We need 500 a year of the plate that closes a small quadcopter's body and carries its battery. Measure from the frame's centre, x across, y to the tail, in mm.

It rests on 5 mm standoffs with M3 threads at (±15.25, 27) and (±13, 70). In front it rests on the ledges of two upright cage sides, 5 mm thick and 23 mm apart, with M3 threads at (±14, −26.5). Ahead of y −33 the sides rise past the plate; it should also stop them from being pushed together there.

The battery lies between y −30 and 60 and must meet no screw head. A 20 mm strap passes through the plate at y 0. Leads and an antenna tie need openings in the tail.

Battery and action camera press with 32 N in flight and 402 N in a flat landing, at the centre.

The landing load decides the section. Between supports at y −26.5 and 27, 402 N at the centre gives 5.4 N m. Carbon laminate 2.5 mm thick has about 25 mm³ beside the strap slots, so it sees 215 MPa against 600 MPa.

The thickness also suits the four screws under the battery. Their 6.4 mm countersinks are 1.6 mm deep, which sets 6 mm heads flush and leaves 0.9 mm of plate. The two tail screws lie behind the battery and need only lead-ins.

Two short fingers reach between the cage sides with 0.25 mm of play each side and stop them closing up. Round cutter reliefs beside the fingers let the sides' square corners in.

The strap slots are 23.5 × 4 mm. Their upper edges and the outline are broken by 0.25 mm, so they do not cut the battery, nor the strap above the plate. But the strap also runs under the web between the slots and pulls on their lower edges, which can cut it if they are left sharp. So these are broken by 0.25 mm too, by hand after routing. The plate is routed from sheet with its upper face up.

The model, in FreeCAD:

```python
"""Top plate."""

import math
import FreeCAD as App
import Part
from FreeCAD import Vector

TOP_T = 2.5
M3_HOLE = 3.2
HOLE_MOUTH = 3.8
FLAT_HEAD_D, FLAT_HEAD_RIM = 6, 0.2  # DIN 7991 at its largest
SINK_D = FLAT_HEAD_D + 2 * FLAT_HEAD_RIM  # takes that head flush, so that none dents the battery
MID_STANDOFF, TAIL_STANDOFF = (15.25, 27), (13, 70)
CAGE_GAP, CAGE_T = 23, 5
CAGE_X = (CAGE_GAP + CAGE_T) / 2
CAGE_LEDGE_SCREW_Y = -26.5
TOP_SHOULDER_Y = -32.7
TAIL = [(16.9, 73.1, 4), (0, 78.1, 12)]
TAIL_SLOT_AT, TAIL_SLOT, TAIL_SLOT_ANGLE = (5.6, 72.2), (3.8, 2.4), -16
LONG_VENT = [(1.6, -4.2, 1.6), (7.2, 6, 20), (9.3, 13.6, 1.3), (4.6, 11.8, 8), (1.6, 9.4, 2)]
SHORT_VENT = [(1.7, 13.4, 1.4), (6, 14.8, 6), (9.3, 18.2, 1.2), (5.5, 19.7, 8), (1.7, 19.8, 1.6)]
TOP_VENT_Y = 39
FINGER_PLAY, RELIEF_R, RELIEF_INSET, TOP_EDGE = 0.25, 1.1, 0.7, 0.25
FINGER_X, FINGER_Y = CAGE_GAP / 2 - FINGER_PLAY, -35.3
TOP = [(6.2, -31, 2), (8.7, FINGER_Y, 1.2), (FINGER_X, FINGER_Y, 0.5), (FINGER_X, TOP_SHOULDER_Y, 0), (18.2, TOP_SHOULDER_Y, 3),
       (20.4, -17.2, 6), (17, -12.6, 6), (16, 3, 120), (17.5, 21.2, 5), (21.4, MID_STANDOFF[1], 5), (18.2, 31.6, 5), (15.9, 52, 140), *TAIL]
STRAP_SLOT_X, STRAP_SLOT = 8.6, (23.5, 4)  # for a 20 mm battery strap


def pair(x, y):
    return [(x, y), (-x, y)]


FLUSH_SCREWS = pair(*MID_STANDOFF) + pair(CAGE_X, CAGE_LEDGE_SCREW_Y)


def both_sides(half):
    """A closed outline from its half on +x."""
    return half + [(-x, y, r) for x, y, r in reversed(half) if x]


def outline(corners):
    """A face of straight edges, each corner rounded by its radius."""
    points, arcs = [Vector(x, y, 0) for x, y, _ in corners], []
    for k, (point, (_, _, radius)) in enumerate(zip(points, corners)):
        before, after = (point - points[k - 1]).normalize(), (points[(k + 1) % len(points)] - point).normalize()
        half_turn = before.getAngle(after) / 2
        setback = radius * math.tan(half_turn)
        middle = point + (after - before).normalize() * (radius / math.cos(half_turn) - radius)
        arcs.append((point - before * setback, middle, point + after * setback, radius))
    edges = []
    for k, (start, middle, end, radius) in enumerate(arcs):
        edges.append(Part.LineSegment(arcs[k - 1][2], start).toShape())
        if radius:
            edges.append(Part.Arc(start, middle, end).toShape())
    return Part.Face(Part.Wire(edges))


def slot(x, y, length, width, angle):
    """A face with round ends, centred on x, y."""
    r = width / 2
    c = length / 2 - r
    face = Part.Face(Part.Wire([
        Part.LineSegment(Vector(-c, -r, 0), Vector(c, -r, 0)).toShape(),
        Part.Arc(Vector(c, -r, 0), Vector(c + r, 0, 0), Vector(c, r, 0)).toShape(),
        Part.LineSegment(Vector(c, r, 0), Vector(-c, r, 0)).toShape(),
        Part.Arc(Vector(-c, r, 0), Vector(-c - r, 0, 0), Vector(-c, -r, 0)).toShape(),
    ]))
    face.Placement = App.Placement(Vector(x, y, 0), App.Rotation(Vector(0, 0, 1), angle))
    return face


def tail_openings(vent_y):
    """Four vents, and two slots for the antenna's tie."""
    vents = [outline([(x, y + vent_y, r) for x, y, r in vent]) for vent in (LONG_VENT, SHORT_VENT)]
    vents += [vent.mirror(Vector(0, 0, 0), Vector(1, 0, 0)) for vent in vents]
    x, y = TAIL_SLOT_AT
    return vents + [slot(x, y, *TAIL_SLOT, TAIL_SLOT_ANGLE), slot(-x, y, *TAIL_SLOT, -TAIL_SLOT_ANGLE)]


def countersunk_hole(x, y, mouth_d):
    """A 90 degree countersink in the upper face, and its M3 hole."""
    depth = (mouth_d - M3_HOLE) / 2
    hole = Part.makeCylinder(M3_HOLE / 2, TOP_T, Vector(x, y, 0))
    sink = Part.makeCone(M3_HOLE / 2, mouth_d / 2, depth, Vector(x, y, TOP_T - depth))
    return hole.fuse(sink)


up = Vector(0, 0, TOP_T)
plate = outline(both_sides(TOP)).extrude(up)

# Cutter reliefs let the cage sides into the corners beside the fingers
reliefs = [Part.makeCylinder(RELIEF_R, TOP_T, Vector(x, y, 0))
           for x, y in pair(FINGER_X + RELIEF_INSET, TOP_SHOULDER_Y - RELIEF_INSET)]
strap_slots = [slot(x, y, *STRAP_SLOT, 90).extrude(up) for x, y in pair(STRAP_SLOT_X, 0)]
plate = plate.cut(reliefs + strap_slots).removeSplitter()

# The upper edges that battery and strap bear on
plate = plate.makeChamfer(TOP_EDGE, [e for e in plate.Edges if abs(e.CenterOfMass.z - TOP_T) < 1e-5])

# The strap slots' lower edges, which the strap pulls on as it runs under the web; broken by hand after routing
plate = plate.makeChamfer(TOP_EDGE, [
    e for e in plate.Edges
    if abs(e.CenterOfMass.z) < 1e-5
    and abs(e.CenterOfMass.x) < STRAP_SLOT_X + STRAP_SLOT[1]
    and abs(e.CenterOfMass.y) < STRAP_SLOT[0] / 2
])

plate = plate.cut([face.extrude(up) for face in tail_openings(TOP_VENT_Y)])
holes = [countersunk_hole(x, y, HOLE_MOUTH) for x, y in pair(*TAIL_STANDOFF)]
holes += [countersunk_hole(x, y, SINK_D) for x, y in FLUSH_SCREWS]
plate = plate.cut(holes)

result = plate.removeSplitter()
Part.show(result)
```
